- Stiffens the last part of a soft gripper finger behind its gripping pad and takes the push of the last oil pouch.
- Datum: backbone mid-plane at the end of the pouch stack; x outward, z up.
- Backbone: a softer strip, cast onto this part. It is 3 mm thick down to z = -4.5, then a 1 mm skin with its outer face at x = -0.5, down to z = -26.5. It narrows from 30 to 10 mm.
- Pouch stack: rests on top, 31 mm deep, and pushes down with 1.1 N at x = 21.
- Elastic band: 1.8 mm wide and 1 mm thick. It comes down both sides at x = 7, with its inner faces at y = ±14.2, and must cross from side to side here.
- Pad force: 0.69 N at the end; hanging load 0.59 N.
- The return band must lift this part, so grams count.
- Touches fruit; 20 a year.

The pouch pushes 21 mm out, while the pad force acts at the far end, so the shape is a wedge: it reaches out to x = 30.5 at the top and is 1 mm thick at its end. Silicone of Shore 60A is stiff enough to back the pad, stays soft against fruit and bonds to the backbone cast onto it.

Because the band has to lift it, the wedge is hollow and open on its curved outer side. A slide can then form the hollow in a simple two-part mould. The top is 2.2 mm thick and thins to 1.4 mm where it slants down to the backbone. The side walls are about 2.1 mm thick, 1.2 mm behind the band's grooves, and 3 mm remain behind the pad's skin.

The band crosses through a 2.2 × 1.6 mm hole in both side walls at z = -3.4. Grooves lead it there from the top. The sides taper with the backbone from 30 to 10 mm.

The model, in build123d:

```python
"""Fingertip. Hollow wedge; its flat side is set in the backbone and backs the gripping pad."""

from build123d import *

FINGER_W = 30
BACKBONE_T = 3
BAND_X = 7
BAND_Y = 14.2
BAND_R = 1
TIP_L, TIP_DEPTH, TIP_END_W, TIP_END_T, TIP_LIP, TIP_WALL = 26.5, 30.5, 10, 2, 2, 2.2
TIP_CURVE = (13, -12)
TIP_NOTCH = (5.5, 4.5)
TIP_SKIN, TIP_END_R = 1, 0.7  # the backbone's silicone runs on under the fingertip, so that the gripping face has no seam
BAND_HOLE_Z, BAND_HOLE = -3.4, (2.2, 1.6)
UP = (Align.CENTER, Align.CENTER, Align.MIN)
FACE_X = BACKBONE_T / 2
SKIN_X = TIP_SKIN - FACE_X


def tip_taper():
    with BuildSketch(Plane.YZ) as outline:
        Polygon((-FINGER_W / 2, 0), (-TIP_END_W / 2, -TIP_L), (TIP_END_W / 2, -TIP_L), (FINGER_W / 2, 0), align=None)
    return outline.sketch


def tip_half_width(z):
    return FINGER_W / 2 + (FINGER_W - TIP_END_W) / 2 * z / TIP_L


def tip_pocket_outline():
    with BuildSketch(Plane.YZ.offset(FACE_X + 1)) as outline:
        edge = [(tip_half_width(z) - TIP_WALL, z) for z in (TIP_WALL - TIP_L, -TIP_NOTCH[1] - 1)]
        Polygon(*edge, *[(-y, z) for y, z in edge[::-1]], align=None)
    with BuildSketch(Plane.YZ.offset(TIP_NOTCH[0])) as upper:
        edge = [(tip_half_width(z) - TIP_WALL, z) for z in (-TIP_NOTCH[1] - 1, -TIP_WALL)]
        Polygon(*edge, *[(-y, z) for y, z in edge[::-1]], align=None)
    return outline.sketch + upper.sketch


with BuildPart() as tip:
    with BuildSketch(Plane.XZ):
        with BuildLine():
            Polyline((TIP_DEPTH, -TIP_LIP), (TIP_DEPTH, 0), (TIP_NOTCH[0], 0), (FACE_X, -TIP_NOTCH[1]), (SKIN_X, -TIP_NOTCH[1]), (SKIN_X, -TIP_L), (TIP_END_T - FACE_X, -TIP_L))
            ThreePointArc((TIP_END_T - FACE_X, -TIP_L), TIP_CURVE, (TIP_DEPTH, -TIP_LIP))
        make_face()
        fillet(vertices().group_by(Axis.Y)[0].sort_by(Axis.X)[-1], TIP_END_R)
    extrude(amount=FINGER_W / 2, both=True)
    extrude(tip_taper(), amount=TIP_DEPTH, both=True, mode=Mode.INTERSECT)
    extrude(tip_pocket_outline(), amount=TIP_DEPTH, dir=(1, 0, 0), mode=Mode.SUBTRACT)
    # The band passes through both walls, and lies in a groove on its way there
    with Locations((BAND_X, 0, BAND_HOLE_Z)):
        Box(BAND_HOLE[0], FINGER_W, BAND_HOLE[1], mode=Mode.SUBTRACT)
        with GridLocations(0, FINGER_W, 1, 2):
            Box(BAND_HOLE[0], FINGER_W - 2 * (BAND_Y - BAND_R), -BAND_HOLE_Z, align=UP, mode=Mode.SUBTRACT)

result = tip.part
```
